Two pipes in our lifting arm, both 245 mm outside with a 6 mm wall, are loaded on the outside by welded ribs, and the wall would dent where the ribs end. We want one stiffener that fits inside either pipe, level with the ribs' ends.

- Upper pipe: two ribs, 20 mm thick, each pulling the wall with up to 38 kN.
- Lower pipe: four 6 mm gussets, with up to 33 kN at the top of one.

It goes in from the pipe's open end. The lower pipe stands outside the reach of any cleaning, so water must be able to run down past the stiffener. The bore of such pipe varies a little. Each machine takes two, which makes 120 a year.

A flat disc supports the wall all round, so one shape serves both rib patterns. It is laser-cut from S355. The diameter is 232.8 mm, 0.2 mm under the nominal 233 mm bore; where a pipe is tighter, the edge is dressed to fit before welding.

The thickness follows from the narrow gussets. The 6 mm wall spreads their force at 45°, so 33 kN enters the edge over 6 + 2 x 6 = 18 mm. An 8 mm disc then sees 33,000 / (18 x 8) = 229 MPa, within the yield of S355. A 5 mm disc would see 367 MPa, which is over it.

The middle carries little, so it has an 80 mm hole that lets water through.

The part in FreeCAD (millimetres):

```python
"""Head diaphragm."""

import FreeCAD as App
import Part
from FreeCAD import Vector

PILOT_PLAY = 0.2

PIPE_D, PIPE_WALL = 245, 6
DIAPHRAGM_T, DIAPHRAGM_BORE = 8, 80

plate = Part.makeCylinder((PIPE_D - 2 * PIPE_WALL - PILOT_PLAY) / 2, DIAPHRAGM_T)
bore = Part.makeCylinder(DIAPHRAGM_BORE / 2, DIAPHRAGM_T + 2, Vector(0, 0, -1))

result = plate.cut(bore)
Part.show(result)
```
